The box of a robot-borne 3D scanner is open at the top, for wiring. It needs a lid that one person can take off with a screwdriver.

The box's upper edge is the datum. Its outline is 112 mm wide at x = -6, tapers to 98 mm at x = 200, and ends 74 mm wide at x = 212. The wall is 2.5 mm thick. Bosses inside it have 2.3 mm pilot holes, 8.5 mm deep, at (54, ±47.5) and (158, ±44). Wires rise up to 8.5 mm above the edge, as far as 34 mm from the centre line.

The head is swung about near parts and fixtures, so avoid sharp upper edges and raised screw heads. The lid bears no load. Numbers are small, 150 a year, and no tool may cost more than 8,000 euros.

The wires ask for 8.5 mm of height inside. The lid gives 9.5 mm and has a 2.5 mm top, so it is 12 mm high. It follows the box's outline at the bottom and slopes inward to a smaller flat top, which takes away the sharp upper edge.

It is sintered from PA12, since a mould would cost more than the tool limit. The slopes do not run out to nothing at the joint. They end in an upright rim 1.5 mm high, because a feather edge would not print cleanly and would chip.

The four screws come through the slopes. Each stands in a column 11 mm across, in a recess 6.5 mm wide that sinks the head. Under the head 2.5 mm of plastic remains, so a 9.5 mm thread-forming screw reaches 7 mm into the 8.5 mm pilot hole.

The part in FreeCAD (millimetres):

```python
"""Scanner lid."""

import FreeCAD as App
import Part
from FreeCAD import Vector

CLEAR = {3: 3.4, 4: 4.5, 5: 5.5, 6: 6.6, 10: 11, 12: 13.5}
SHELL_H = 61
SCANNER_H = 73
SKIN = 2.5
SHELL_PLAN = [(-6, 56), (200, 49), (212, 37)]
LID_PLAN = [(0, 44), (186, 36.5), (188, 35)]
LID_LAND = 1.5  # the upright rim in which the lid's slopes end
LID_SCREWS = [(x, s * y) for x, y in ((54, 47.5), (158, 44)) for s in (1, -1)]


def outline(points, z=0.0):
    """A closed polygon as a wire at height z."""
    corners = [Vector(x, y, z) for x, y in points]
    return Part.makePolygon(corners + corners[:1])


def mirrored(half):
    """The whole of an outline that is symmetric about its x axis."""
    return [(x, -y) for x, y in half] + half[::-1]


def shell_plan(inset):
    (x0, y0), (x1, y1), (x2, y2) = SHELL_PLAN
    return mirrored([(x0 + inset, y0 - inset), (x1 - 0.4 * inset, y1 - inset), (x2 - inset, y2 - 0.4 * inset)])


LID_SCREW_Z = 2.5


def make_scanner_lid():
    high = SCANNER_H - SHELL_H

    room_top = mirrored([(x + (2 if x < 50 else -2), y - 1.5) for x, y in LID_PLAN])
    room = Part.makeLoft([outline(shell_plan(SKIN + 1.5)), outline(room_top, high - SKIN)], True, True)
    room = room.cut([Part.makeCylinder(5.5, high, Vector(x, y, 0)) for x, y in LID_SCREWS])

    rim = Part.Face(outline(shell_plan(0))).extrude(Vector(0, 0, LID_LAND))
    slopes = Part.makeLoft([outline(shell_plan(0), LID_LAND), outline(mirrored(LID_PLAN), high)], True, True)
    lid = rim.fuse(slopes).removeSplitter()
    lid = lid.cut(room)

    holes = []
    for x, y in LID_SCREWS:
        holes.append(Part.makeCylinder(6.5 / 2, high - LID_SCREW_Z + 1, Vector(x, y, LID_SCREW_Z)))
        holes.append(Part.makeCylinder(CLEAR[3] / 2, high + 2, Vector(x, y, -1)))
    return lid.cut(holes).removeSplitter()


result = make_scanner_lid()
Part.show(result)
```
